Gear that slows a small servomotor by 3 to 1 in a robot's forearm.

- Driven by a hardened pinion of 20 teeth, module 0.8, pressure angle 20°. The centre distance is 32 mm and cannot be adjusted.
- Sits on a ground shaft of 9.014 mm with a 3 mm parallel key, which stands 1.2 mm out of it.
- A second, equal gear turns on a parallel shaft 32 mm away. The two overlap, and 8 mm along the shaft is all that each has, running gap included.
- Motor torque 0.8 N m rated, 2 N m peak; up to 4,500 rpm at the motor
- Greased, in a closed case
- 200 a year

Ratio and pinion fix 60 teeth of module 0.8, which makes the wheel 49.6 mm across. It reaches past the middle between the two shafts, so the wheels must run side by side. Of the 8 mm for each I use 7 mm and leave 1 mm between them. The rim also passes the other shaft, with 2.7 mm to spare, and about 1.3 mm at its key.

At peak the teeth carry 2 / 0.008 = 250 N over 7 mm, which is light for hardened 42CrMo4. The blank is turned, its keyway broached and its teeth hobbed; after hardening the bore is ground to 9 mm for a press fit on the shaft.

Because the centres are fixed, I hob the teeth 0.025 mm thin. That play lets the pair turn freely without any setting. A plain disc is enough: there is no room for a hub, and the key takes the torque.

The part in CadQuery (millimetres):

```python
"""Shaft wheel."""

import math
import cadquery as cq


def polar(radius, angle):
    return radius * math.cos(math.radians(angle)), radius * math.sin(math.radians(angle))


EDGE = 0.5
FIXED_PLAY = 0.025
KEY_DEPTH, KEY_HEIGHT = {2: 1.2, 3: 1.8, 4: 2.5, 5: 3, 6: 3.5, 10: 5}, {10: 8}  # DIN 6885 by width: depth in the shaft, and height if not square
REAR_STAGE = (0.8, 20, 60)
SHAFT_WHEEL = (0, (49.6, 7))
REAR_KEY = (3, 14, 9, -13)


def flank(module, count, play, shares=(0, 0.4, 1)):
    """(radius, half the tooth's angle) from root to tip of a 20 degree involute."""
    pitch, pressure = module * count / 2, math.radians(20)
    base, root, tip = pitch * math.cos(pressure), pitch - 1.25 * module, pitch + module
    half = (math.pi / 2 - play / module) / count + math.tan(pressure) - pressure
    rolls = [(r, math.acos(base / r)) for r in (root + share * (tip - root) for share in shares)]
    return [(r, math.degrees(half - math.tan(a) + a)) for r, a in rolls]


def toothed(module, count, play):
    """The closed outline of a spur gear; a tooth stands on +X."""
    curve = flank(module, count, play)
    outline = cq.Workplane("XY")
    for k in range(count):
        middle = 360 * k / count
        rise = [polar(r, middle - a) for r, a in curve]
        fall = [polar(r, middle + a) for r, a in curve[::-1]]
        outline = outline.lineTo(*rise[0]) if k else outline.moveTo(*rise[0])
        outline = outline.threePointArc(*rise[1:]).lineTo(*fall[0]).threePointArc(*fall[1:])
    return outline.close()


def keyway_top(width, d):
    return d / 2 + KEY_HEIGHT.get(width, width) - KEY_DEPTH[width] + 0.2


module, _, count = REAR_STAGE
height = SHAFT_WHEEL[1][1]
key_width, bore = REAR_KEY[0], REAR_KEY[2]

wheel = toothed(module, count, FIXED_PLAY).extrude(height)
wheel = wheel.cut(cq.Workplane("XY").circle(bore / 2).extrude(height))

# lead-in chamfer at both ends of the bore
wheel = (
    wheel.edges("%CIRCLE")
    .edges(cq.selectors.BoxSelector((-bore, -bore, -1), (bore, bore, height + 1)))
    .chamfer(EDGE)
)

keyway = cq.Workplane("XY").box(
    keyway_top(key_width, bore), key_width, height, centered=(False, True, False)
)

result = wheel.cut(keyway)
```
